The hollow upper arm of a welding robot has a round access opening at its elbow end, 122 mm in diameter, through which a fitter reaches the reducer's screws and grease plug. We need a lid for it, 400 a year. Measured from the opening's centre, it seats on a flat machined rim 152 mm across, with six M5 threads, 11 mm deep, on a 137 mm circle, the first at 30° from the arm's length. It moves with the arm and carries no load but knocks, and must keep out dust and spatter.

With no load to carry, the lid is a flat disc: 5052 aluminium sheet, laser cut, with no tooling and no machining. It is 152 mm in diameter, flush with the rim, so no edge overhangs to catch.

That leaves a sealing land 15 mm wide round the 122 mm opening. The screws lie in the middle of it, with 4.75 mm of metal outside each 5.5 mm hole. The sheet is 4.76 mm thick, stiff enough to lie flat between screws 68.5 mm apart and to take a knock. Liquid sealant on the land closes the joint, so the disc needs no groove. The six holes are evenly spaced, so it fits either way up and in any of six positions.

CAD program (FreeCAD, mm):

```python
"""Elbow lid."""

import math
import FreeCAD as App
import Part
from FreeCAD import Vector

CLEAR = {3: 3.4, 4: 4.5, 5: 5.5, 6: 6.6, 8: 9, 10: 11, 12: 13.5, 16: 18}
ARM_HUBS = [(90, 107), (61, 76)]  # radius of the opening and of its lid
LID_T = 4.76


def circle_of(pcd, count, start=0, at=(0, 0)):
    return [(at[0] + pcd / 2 * math.cos(a), at[1] + pcd / 2 * math.sin(a)) for k in range(count) for a in [math.radians(start + 360 * k / count)]]


LID_SCREWS = [circle_of(opening + lid, 6, 30) for opening, lid in ARM_HUBS]
k = 1

disc = Part.makeCylinder(ARM_HUBS[k][1], LID_T)
holes = [Part.makeCylinder(CLEAR[5] / 2, LID_T + 2, Vector(x, y, -1)) for x, y in LID_SCREWS[k]]

result = disc.cut(holes)
Part.show(result)
```
